A hollow motor in a prosthetic ankle turns this nut, which drives an M12 × 1.5 steel screw in and out. Distances are along the strut from its upper pin.

Upper bearing: bore 15, from 14.5 to 21.5, with a 0.5 mm shim below it. It is already bonded into a closed housing when the nut arrives, and nothing can support it from behind. Magnet ring: bore 18, from 25 to 37. Lower bearing: bore 17, from 42 to 49, fitted on the bench. After that the nut passes a 16.8 mm hole that ends at 56.5.

The screw's thread starts at 36.1 in mid-position and moves 16.1 mm up and 8.3 down. A foam buffer with 12 mm washers on its upper end should meet the nut 1 mm past the lower limit.

Each step pulls with 3.3 kN and pushes with 1.7 kN. The motor gives 0.06 N m. 300 a year.

Shaft and nut are one piece of phosphor bronze, which runs well on a steel screw, turned in two chuckings.

The thread fills the last 11.1 mm. That is 7.4 turns, and 3.3 kN presses their flanks with about 16 MPa. Above it the bore is 12.6 mm, so the buffer passes freely until it meets the thread's start at 45.4, which is the 1 mm asked for.

A 21 mm collar between magnet and lower bearing takes the pull. It also rests on the anvil while that bearing is pressed onto its 17.01 mm journal. Between collar and thread the pull gives 3,300 / 102 mm² = 32 MPa, with a radius in the corner.

The upper journal is 14.98 mm. A press fit there would push through the balls of a bearing that has no support, so it slides in by hand and is bonded. Push goes through the shoulder and shim, not the bond. The tail is 16.2 mm, clear of the hole by 0.3 mm all round.

CAD program (build123d, mm):

```python
"""Rotor nut. The motor's hollow shaft, which is the nut of the screw. z runs down the strut from its upper pin."""

import math
from build123d import *

TOE_UP, TOE_DOWN = 10, 19
LEAD_IN = 0.4


def turned(point, angle):
    """A point of the side view, turned so that the top goes toward the heel."""
    return tuple(Vector(*point).rotate(Axis.Z, -angle))[:2]


ROOT_SLOPE = 20
PIVOT_H = 19.5
EAR_AT = (48, 11)
UPPER_PIN = (19.5, 91.5)
LOWER_PIN = turned((EAR_AT[0], EAR_AT[1] - PIVOT_H), -ROOT_SLOPE)
STRUT_L = math.dist(UPPER_PIN, LOWER_PIN)
MOTOR_FLOOR = 14
CORNER_R = 0.3
MOTOR_END = 56.5
NOSE_HOLE = 16.8
ROTOR_BEARING = (15, 28, 7)
THRUST_BEARING = (17, 30, 7)
UPPER_BEARING = MOTOR_FLOOR + 0.5
LOWER_BEARING = 42
SHIM = (ROTOR_BEARING[0], 21, 0.5)  # picked at assembly, to take all end play out of the bearings
BOND_PLAY = 0.02  # on the diameter
STATOR_Z = (25, 37)
ROTOR_BORE = 18
SCREW_D = 12
STROKE = [round(math.dist(UPPER_PIN, turned(LOWER_PIN, angle)) - STRUT_L, 2) for angle in (-TOE_DOWN, TOE_UP)]
OVERRUN = 1
BUFFER_T = 3
BUFFER_WASHER = (4.3, 12, 1)
SCREW_TIP = MOTOR_FLOOR + OVERRUN - STROKE[0]
SCREW_START = SCREW_TIP + BUFFER_T + 2 * BUFFER_WASHER[2]
NUT_TOP = SCREW_START + STROKE[1] + OVERRUN


def half_section(profile):
    """The section of a turned piece from (diameter, z) points; a third number is the radius of the arc that ends there."""
    with BuildSketch(Plane.XZ) as sketch:
        with BuildLine():
            for a, b in zip(profile[-1:] + profile[:-1], profile):
                ends = (a[0] / 2, a[1]), (b[0] / 2, b[1])
                RadiusArc(*ends, b[2]) if len(b) > 2 else Line(*ends)
        make_face()
    return sketch.sketch


def solid_of(profile):
    """The section of a turned piece without a bore."""
    return half_section([(0, profile[0][1]), *profile, (0, profile[-1][1])])


RING_W = ROTOR_BEARING[2]
CAP_LEDGE = LOWER_BEARING + RING_W
NUT_START, NUT_SHOULDER = UPPER_BEARING + 0.5, UPPER_BEARING + RING_W + SHIM[2]
JOURNAL, THRUST_JOURNAL, MAGNET_HUB = ROTOR_BEARING[0] - BOND_PLAY, THRUST_BEARING[0] + 0.01, ROTOR_BORE - 0.04
NUT_TAIL, NUT_COLLAR, NUT_CLEAR = NOSE_HOLE - 0.6, 21, SCREW_D + 0.6
NUT_PROFILE = [(JOURNAL - 0.6, NUT_START), (JOURNAL, NUT_START + 0.3), (JOURNAL, NUT_SHOULDER), (MAGNET_HUB - 2 * LEAD_IN, NUT_SHOULDER),
               (MAGNET_HUB, NUT_SHOULDER + LEAD_IN), (MAGNET_HUB, STATOR_Z[1]), (NUT_COLLAR, STATOR_Z[1]), (NUT_COLLAR, LOWER_BEARING),
               (THRUST_JOURNAL + 2 * CORNER_R, LOWER_BEARING), (THRUST_JOURNAL, LOWER_BEARING + CORNER_R, CORNER_R), (THRUST_JOURNAL, CAP_LEDGE - 0.8),
               (NUT_TAIL, CAP_LEDGE + 0.2), (NUT_TAIL, MOTOR_END - LEAD_IN), (NUT_TAIL - 2 * LEAD_IN, MOTOR_END)]
NUT_BORE = [(NUT_CLEAR, NUT_START), (NUT_CLEAR, NUT_TOP - CORNER_R), (SCREW_D, NUT_TOP, -CORNER_R)]

with BuildPart() as nut:
    revolve(solid_of(NUT_PROFILE), Axis.Z)
    revolve(solid_of([*NUT_BORE, (SCREW_D, MOTOR_END)]), Axis.Z, mode=Mode.SUBTRACT)

result = nut.part
```
